- Front third of a drone's equipment housing, and its air inlet.
- Datum: centre of the whole housing's underside; y forward, z up.
- Middle housing: meets this one at y = 88, with a 5 mm lap; 166 mm wide.
- Battery: 142 × 76 × 122 mm, 2.65 kg, centred at y = 122, base at z = 10, held by a 20 mm strap.
- Receiver: screws at (±54, 208 ± 20), z = 40.
- Lid: seals on a rim at z = 90, 178 mm wide, out to y = 270. M4 screws enter the sides at y = 105, z = 70.
- Frame: M3 screws at (±60, 94), each in a 6 mm sleeve, 3 mm long, under a 9 mm washer; clips from below at (±50, 242), z = -12.
- Leads drop at (0, 191) through a grommet in a 12 mm hole. A sprung unit below rises to z = -11.
- Air: 36 m³/h. Showers and dust. Foam filters, 102 × 15 × 3 mm, are glued over the air windows from inside.
- 100 a year.

So many seats in one shell would need a costly mould with slides, and 100 a year cannot repay it. Sintered PA12 builds them all at once with 2 mm walls, stiffened by ribs outside.

A bulkhead, side guides and floor rails form the battery's well. The rails hold it at z = 10, so air passes underneath. Bars at each side take the strap. The receiver stands on ribbed pedestals.

Air enters by two sets of three windows, one in the rim's overhang and one in the floor, both away from direct rain. Together they open about 1,830 mm², so 36 m³/h needs some 5.5 m/s. The foam filters over both sets hold back the dust, but they also slow the air. At that speed the bare windows alone take some 50 Pa, and the foam adds to it, so the flow must still be measured with both filters in. If it falls short, the floor has room for wider windows under a wider filter.

Water that still gets in leaves by 2.5 mm drain holes. The lead's duct stands 4 mm above the underside, higher than the floor, so it stays dry. Below, it ends at z = -8, 3 mm clear of the sprung unit.

The lid's screws get bosses for heat-set M4 inserts, since threads in nylon would wear.

CAD program (build123d, mm):

```python
"""Box nose."""

import functools
from build123d import *

PILOT, BOSS = 2.3, 7  # for a 2.9 tapping screw in plastic
WEEP = 2.5  # drain holes
INSERT_HOLE = 5.6
INSERT_DEEP = 6.5
INSERT_BOSS = 11
WALL = 2  # of plastic housings
PLATE_T, FRAME_GAP, KEEL_T = 2, 8, 1.5
LOWER_Z = 274
FORK_Z = LOWER_Z + PLATE_T
UPPER_Z = FORK_Z + FRAME_GAP
DECK_Z = UPPER_Z + PLATE_T
KEEL_Z = LOWER_Z - KEEL_T
PLATE_R = 8
FRAME_BOLTS = [(60, 64), (60, 94)]  # through box, plates, spacers and keel
END_BOLT = (50, 242)
SLEEVE_H = 3
SLEEVE_HOLE = 6.6
LARGE_WASHER = (3.2, 9, 0.8)  # ISO 7093 M3
DUCT_D = 18.6
DUCT_WALL = 1.2
DUCT_TOP = 4
BOX_PLAN = (83, 190, 72.5, 251)  # half width, where the taper starts, half width at the end, half length
BAND_PLAN = (92, 190, 74, 273)
BOX_H, RIM_T, SKIRT_Y, PLAN_R = 90, 3, 126, 6
RIB_T, RIB_OUT, SIDE_RIBS, END_RIBS = 3.4, 5, (0, 28, 76, 134, 186, 220), (27, 64)
BOX_SEAM, LAP = 88, 5  # the box is longer than the sintering bed: its three parts, which stack in one build, are bonded on laps
LID_FIT = 1
LID_WALL = 1.8
LID_TOP = 474
LID_SCREW_Y = 105
LID_SCREW_Z = 356
VENT_Y = 257.5
FLOOR_VENT_Y = 214
VENT_W = 11
VENTS = [(-39, 18), (0, 48), (39, 18)]
GROMMET_HOLE = 12
GROMMET_T = 1.5
PACK, PACK_Y, PACK_Z, PACK_FIT = (142, 76, 122), 122, 10, 0.5  # six nested rows of six 21700 cells
RAIL_XS = (32, 50)
WELL_H = 84
GUIDE_H = 22
ARCH, AIR_SLOT = (60, 66), (6, 40)  # air and leads pass the bulkhead here
STRAP_W, STRAP_T, STRAP_BAR, STRAP_Z = 20, 1.2, 5, 72
POST_H = 10  # the web between a pedestal's two posts starts at this height, and their screw holes are as deep
WEEPS = [(76, 150), (64, 240)]
MODULE_Y = 208
MODULE_Z = 40
MODULE_BOLT = (54, 20)
RADIO_Y = -78
GIMBAL_Y = 191
CATCH_TRAVEL = 3.5
ON = (Align.CENTER, Align.CENTER, Align.MIN)
UNDER = (Align.CENTER, Align.CENTER, Align.MAX)
CUT = Mode.SUBTRACT


def four(x, y):
    return [(x, y), (-x, y), (-x, -y), (x, -y)]


def all_round(quarter):
    """A polygon that is symmetric about both axes, from its corners in the first quarter."""
    half = quarter + [(-x, y) for x, y in reversed(quarter)]
    return half + [(-x, -y) for x, y in half]


def aim(at, way):
    """A place whose z points along way."""
    return Plane(at, z_dir=way).location


def section(*points):
    """The half section (r, z) of a turned piece."""
    with BuildSketch(Plane.XZ) as half:
        Polygon(*points, align=None)
    return half.sketch


DUCTS = [(0, RADIO_Y), (0, 0), (0, GIMBAL_Y)]  # the first two are in the middle housing, the last in this part


def plan(sizes, inset=0):
    half, start, end_half, end = sizes
    with BuildSketch() as outline:
        Polygon(*all_round([(half, start), (end_half, end)]), align=None)
        fillet(outline.vertices().filter_by_position(Axis.Y, -start - 1, start + 1), 30)
        fillet([v for v in outline.vertices() if abs(v.Y) > end - 1], PLAN_R)
        if inset:
            offset(amount=-inset, kind=Kind.INTERSECTION)
    return outline.sketch


def slab(sizes, inset, start, end, taper=0):
    """The plan between two heights."""
    face = plan(sizes, inset).faces()[0]
    with BuildPart() as body:
        extrude(Pos(0, 0, start) * (face if face.normal_at().Z > 0 else -face), end - start, taper=taper)
    return body.part


def span(start, end):
    """All that lies between two values of y."""
    with BuildPart() as room:
        with Locations((0, (start + end) / 2)):
            Box(4 * BAND_PLAN[0], end - start, 4 * LID_TOP)
    return room.part


RIM_INSET = LID_WALL + LID_FIT
LID_SCREWS = [aim((x, y, LID_SCREW_Z), (x, 0, 0)) for x, y in four(BAND_PLAN[0] - 0.1, LID_SCREW_Y)]
STRAP_X = PACK[0] / 2 + STRAP_T + STRAP_BAR / 2


@functools.cache
def box_shell():
    """Floor, ribbed walls, rim and skirt of the whole box."""
    half, end, skirt, under_rim = BOX_PLAN[0], BOX_PLAN[3], LOWER_Z - DECK_Z, BOX_H - RIM_T
    outer, flange = slab(BOX_PLAN, 0, skirt, BOX_H), slab(BAND_PLAN, RIM_INSET, under_rim, BOX_H)
    room, under = slab(BOX_PLAN, WALL, WALL, BOX_H), slab(BOX_PLAN, WALL, skirt, 0)
    belt = (plan(BOX_PLAN, -RIB_OUT) & plan(BAND_PLAN, RIM_INSET + 0.3)) - plan(BOX_PLAN, 2 * WALL)
    with BuildPart() as shell:
        add([outer, flange])
        with BuildSketch(Plane.XY.offset(skirt)):
            with Locations(*[(0, s * y) for y in SIDE_RIBS for s in (1, -1)]):
                Rectangle(4 * half, RIB_T)
            with Locations(*[p for x in END_RIBS for p in four(x, end)]):
                Rectangle(RIB_T, 4 * RIB_OUT)
            add(belt, mode=Mode.INTERSECT)
        extrude(amount=under_rim - skirt, dir=(0, 0, 1))
        add([room, under], mode=CUT)
        Box(4 * half, 2 * SKIRT_Y, -skirt, align=UNDER, mode=CUT)  # the skirt stops short of the frame
        with Locations(*[p for at in WEEPS for p in four(*at)]):
            Cylinder(WEEP / 2, WALL, align=ON, mode=CUT)
    return shell.part


def duct(clear):
    """A tube from so far above the keel's underside to a grommet's seat over the floor, and its bore."""
    low, bore = KEEL_Z + clear - DECK_Z, DUCT_D / 2 - DUCT_WALL
    halves = (section((0, low), (DUCT_D / 2, low), (DUCT_D / 2, DUCT_TOP), (0, DUCT_TOP)),
              section((0, low), (bore, low), (bore, DUCT_TOP - GROMMET_T), (GROMMET_HOLE / 2, DUCT_TOP - GROMMET_T), (GROMMET_HOLE / 2, DUCT_TOP), (0, DUCT_TOP)))
    return [revolve(half, Axis.Z) for half in halves]


INNER, WELL, GUIDE = BOX_PLAN[0] - WALL, PACK[1] / 2 + PACK_FIT, PACK[0] / 2 + PACK_FIT
STANDING = (Align.CENTER, Align.MIN)


def bulkhead(y):
    with BuildPart() as wall:
        with BuildSketch(Plane.XZ.offset(-y)):
            with Locations((0, WALL)):
                Rectangle(2 * INNER, WELL_H - WALL, align=STANDING)
                RectangleRounded(ARCH[0], 2 * ARCH[1], PLATE_R, mode=CUT)
            with Locations(*[(s * sum(RAIL_XS) / 2, WALL) for s in (1, -1)]):
                Rectangle(RAIL_XS[1] - RAIL_XS[0] - WALL, PACK_Z - WALL, align=STANDING, mode=CUT)
            with Locations(*[(s * (INNER + GUIDE) / 2, WELL_H / 2) for s in (1, -1)]):
                SlotOverall(AIR_SLOT[1], AIR_SLOT[0], rotation=90, mode=CUT)
        extrude(amount=WALL / 2, both=True)
    return wall.part


@functools.cache
def box_end():
    """What nose and tail share: the well of a pack, the pedestal of a module, and the bosses of lid and clips."""
    shell, end, walls, skirt = box_shell(), span(BOX_SEAM, BAND_PLAN[3]), slab(BOX_PLAN, WALL / 2, 0, BOX_H), LOWER_Z - DECK_Z
    (across, along), wall = MODULE_BOLT, bulkhead(PACK_Y + WELL + WALL / 2)
    with BuildPart() as part:
        with Locations(*[Pos(0, MODULE_Y, MODULE_Z) * Rot(0, 0, turn) * Pos(across, 0) for turn in (0, 180)]):
            Box(WALL, 2 * along, MODULE_Z - POST_H, align=UNDER)
            with Locations((0, along), (0, -along)):
                Box(across, WALL, MODULE_Z - WALL, align=(Align.MIN, Align.CENTER, Align.MAX))
                Cylinder(BOSS / 2, MODULE_Z - WALL, align=UNDER)
                Cylinder(PILOT / 2, POST_H, align=UNDER, mode=CUT)
        add(walls, mode=Mode.INTERSECT)
        add(shell)
        add(end, mode=Mode.INTERSECT)
        # the well: bulkhead, rails, side guides and the bars of the strap
        add(wall)
        with Locations(*[(s * x, PACK_Y, WALL) for x in RAIL_XS for s in (1, -1)]):
            Box(WALL, 2 * (PACK_Y - BOX_SEAM - LAP - 1), PACK_Z - WALL, align=ON)
        with Locations(*[(x, PACK_Y + y, z) for x, y in four((INNER + GUIDE) / 2, STRAP_W / 2 + WALL) for z in (WALL, WELL_H - GUIDE_H)]):
            Box(INNER - GUIDE, WALL, GUIDE_H, align=ON)
        with Locations(*[aim((s * STRAP_X, PACK_Y, STRAP_Z), (0, 1, 0)) for s in (1, -1)]):
            Cylinder(STRAP_BAR / 2, STRAP_W + 2 * WALL)
        with Locations(*[Pos(0, 0, -DECK_Z) * place for place in LID_SCREWS[:2]]):
            Cylinder(INSERT_BOSS / 2, BAND_PLAN[0] - BOX_PLAN[0] + 1, align=UNDER)
            Cylinder(INSERT_HOLE / 2, INSERT_DEEP, align=UNDER, mode=CUT)
        with Locations(*four(*FRAME_BOLTS[1])[:2]):
            Cylinder(LARGE_WASHER[1] / 2 + 1, SLEEVE_H, align=ON)
            Hole(SLEEVE_HOLE / 2, SLEEVE_H)
        with Locations(*four(*END_BOLT)[:2]):
            Cylinder(BOSS / 2, -skirt, align=UNDER)
            Cylinder(PILOT / 2, -skirt, align=UNDER, mode=CUT)
    return part.part


end, (tube, bore) = box_end(), duct(CATCH_TRAVEL + 2)
with BuildPart() as nose:
    add(end)
    for y, z, thick in ((VENT_Y, BOX_H, RIM_T), (FLOOR_VENT_Y, WALL, WALL)):
        with BuildSketch(Plane.XY.offset(z)):
            for x, long in VENTS:
                with Locations((x, y)):
                    RectangleRounded(long, VENT_W, WALL)
        extrude(amount=-thick, mode=CUT)
    with Locations(DUCTS[2]):
        add(tube)
        add(bore, mode=CUT)

result = nose.part
```
